Inside each end of a 12 kV fuse link, a conductor must join the central contact collar to the outer cap while sand flows past it. 60,000 a year are needed.

Datum: the porcelain barrel's end face; inward is negative.
- The barrel has a 39 mm bore. Outside, a ground seat 50 mm across runs to -12.5 mm, then slopes at 45° to a 47 mm groove floor at -14 mm.
- An O-ring occupies that groove from -15.7 mm.
- The copper collar's face is at -4.75 mm. It is flat out to 21 mm across, and a striker 16 mm across may stand on its middle.
- The joint to the collar is made from the open end, after this part is fixed.
- An outer cap, sized to suit, is pressed over the side and bottoms on the end face.
- Current is 40 A. Sand grains are up to 0.5 mm.

The part is a shallow conductive cup that gets rolled in place, so it is drawn from soft copper sheet, 0.8 mm thick. Its skirt is silvered for the pressed joint with the outer cap.

The skirt fits the 50 mm seat, and its rim is rolled down the 45° slope. This locks the cup to the barrel and stops at -14 mm, clear of the O-ring.

The floor is dished at 45° until it lies on the collar at -4.75 mm. It is pierced after drawing, which leaves three tabs, 8 mm wide, in an opening 36 mm across. Sand passes between the tabs, and a weld can reach them from the open end. Their tips stop at 8.5 mm radius, 0.5 mm clear of the striker.

The tabs are the narrowest section: 3 × 8 × 0.8 = 19.2 mm², or 2.1 A/mm² at 40 A, so they add little heat.

The part in build123d (millimetres):

```python
"""Inner cap. The dished floor is pierced to leave tabs, which lie on the collar."""

from math import pi, sin, tan
from build123d import *

body_l = 291.5
cap_t = 1
seat_r = 25
seat_l = 12.5
groove_depth = 1.5
inner_t, inner_round = 0.8, 0.8
tabs, tab_w, tab_r, knee_r, opening_r = 3, 8, 8.5, 17, 18
collar_t = 1.2
core_l = 276
groove_r = seat_r - groove_depth
barrel_z = body_l / 2 - cap_t - inner_t
collar_z = core_l / 2 + collar_t
mitre = inner_t * tan(pi / 8)  # between the inside and outside corners of a 45 degree bend


def half_section(*corners):
    """A sketch to revolve about z, through corners (r, z) or (r, z, fillet)."""
    with BuildSketch() as sketch:
        Polygon(*[c[:2] for c in corners], align=None)
        for r, z, size in [c for c in corners if len(c) == 3]:
            fillet(sketch.vertices().sort_by_distance((r, z, 0))[0], size)
    return Plane.XZ * sketch.sketch


def inner_cup(straight=None):
    """straight: how far the skirt passes the seat before it is rolled down the groove's 45 degree flank."""
    outer, lean = seat_r + inner_t, inner_t * sin(pi / 4)
    tip_r, tip_z = groove_r + lean, lean - seat_l - groove_depth
    if straight is None:
        mouth = [(outer, -seat_l - mitre, inner_t), (tip_r + lean, tip_z - lean), (tip_r, tip_z), (seat_r, -seat_l)]
    else:
        mouth = [(outer, -seat_l - straight), (seat_r, -seat_l - straight)]
    drop = barrel_z - collar_z
    with BuildPart() as cup:
        revolve(half_section(
            (0, inner_t - drop), (knee_r - drop - mitre, inner_t - drop, inner_round),
            (knee_r - mitre, inner_t, inner_round + inner_t), (outer, inner_t, inner_round + inner_t), *mouth,
            (seat_r, 0, inner_round), (knee_r, 0, inner_round), (knee_r - drop, -drop, inner_round + inner_t), (0, -drop)), Axis.Z)
    return cup.part


straight = None

with BuildPart() as cap:
    add(inner_cup(straight))
    with BuildSketch():
        Circle(opening_r)
        with PolarLocations(opening_r, tabs):
            Rectangle(2 * (opening_r - tab_r), tab_w, mode=Mode.SUBTRACT)
    extrude(amount=seat_l, both=True, mode=Mode.SUBTRACT)

result = cap.part
```
